A robot's waist must stop softly at either end of its turn. A sliding dog meets a fixed pin and squeezes one of two springs; this part holds dog and springs under the turning deck. The datum is the dog's middle at the deck's underside; x is the sliding direction.

- Deck: M8 screws come down at x = ±45.
- Dog: 24 long, 25.8 wide and 19.8 mm high. Its tooth, 10 × 16 mm, points down and must reach 31 mm below the deck.
- Springs: polyurethane rods, 20 mm across and 25 long, lying along x on either side of the dog.
- Dog travel: about 10 mm each way, then a hard stop.
- The pin's top passes 25 mm below the deck.
- Room across: 17.5 mm to each side of the centre line.
- Force: 2.1 kN from the drive, more on impact.
- 100 a year.

Height and width are both tight, so the walls must be thin and still take a blow. I mill the housing from 7075, in two settings.

It is 106 × 32 × 24 mm, which leaves 1 mm above the passing pin. The pocket is 74 mm long, the dog plus both springs, and 26 mm wide, so the dog slides with 0.2 mm of play. That leaves side walls of 3 mm. At 20 mm deep, the pocket has a 4 mm floor that carries the dog.

A slot in the floor lets the tooth through. It is 34 mm long for a 10 mm tooth, which leaves 12 mm each way. The hard stop comes at about 10 mm: squeezed to 15 of its 25 mm, a spring fills the pocket's 26 × 20 mm.

The solid ends beyond the pocket are 16 mm long. Each has a blind M8 thread, 16 mm deep, and the deck closes the pocket from above.

CAD program (build123d, mm):

```python
"""Buffer housing."""

from typing import NamedTuple
from build123d import *

Z = Vector(0, 0, 1)
METRIC = {2: (0.4, 2.4, 4.4), 2.5: (0.45, 2.9, 5), 3: (0.5, 3.4, 6), 4: (0.7, 4.5, 7.5), 5: (0.8, 5.5, 9), 6: (1, 6.6, 11), 8: (1.25, 9, 14), 10: (1.5, 11, 17)}
SUNK_HEAD = 2.24  # times the thread, ISO 10642


class Holes(NamedTuple):
    """A pattern of like holes. spots lie on the face that they enter, out is that face's normal, sink the depth of a counterbore."""

    kind: str
    size: float
    spots: list
    out: Vector
    depth: float
    through: bool = True
    sink: float = 0

    @property
    def drill(self):
        return {"tapped": round(self.size - METRIC.get(self.size, (0,))[0], 2), "reamed": self.size, "plain": self.size}.get(self.kind) or METRIC[self.size][1]

    @property
    def drill_depth(self):
        return self.depth + 2 * METRIC[self.size][0] if self.kind == "tapped" and not self.through else self.depth


def at_z(spots, z):
    return [Vector(x, y, z) for x, y in spots]


BUFFER = (106, 32, 24)
BUFFER_FLOOR = 4
BUFFER_SPRING = (20, 25)
DOG = (24, 26, BUFFER_SPRING[0])
DOG_TOOTH = (10, 16, 11)
BUFFER_SPOTS = [(-45, 0), (45, 0)]
BUFFER_THREADS = Holes("tapped", 8, at_z(BUFFER_SPOTS, 0), Z, 16, False)


def oblong(width, height, radius=0, centre=(0, 0)):
    with BuildSketch() as sketch:
        with Locations(centre):
            RectangleRounded(width, height, radius) if radius else Rectangle(width, height)
    return sketch.sketch


def facing(spots, out):
    return [Plane(spot, z_dir=out).location for spot in spots]


def drill(*patterns):
    """Cuts hole patterns in the piece being built."""
    for holes in patterns:
        with Locations(*facing(holes.spots, holes.out)):
            blade = dict(align=(Align.CENTER, Align.CENTER, Align.MAX), mode=Mode.SUBTRACT)
            Cylinder(holes.drill / 2, holes.drill_depth, **blade)
            if holes.kind == "tapped":
                Cylinder(holes.size / 2, holes.depth, **blade)
            elif holes.kind == "counterbored":
                Cylinder(METRIC[holes.size][2] / 2, holes.sink, **blade)
            elif holes.kind == "countersunk":
                Cone(holes.drill / 2, SUNK_HEAD * holes.size / 2, (SUNK_HEAD * holes.size - holes.drill) / 2, **blade)


def buffer_outline():
    return oblong(*BUFFER[:2], 3)


def buffer_pocket():
    return oblong(DOG[0] + 2 * BUFFER_SPRING[1], DOG[1], 3)


def buffer_slot():
    return oblong(DOG_TOOTH[0] + DOG[0], DOG_TOOTH[1] + 1, 3)


with BuildPart() as housing:
    extrude(buffer_outline(), -BUFFER[2])
    extrude(buffer_pocket(), BUFFER_FLOOR - BUFFER[2], mode=Mode.SUBTRACT)
    extrude(buffer_slot(), -BUFFER[2], mode=Mode.SUBTRACT)
    drill(BUFFER_THREADS)

result = housing.part
```
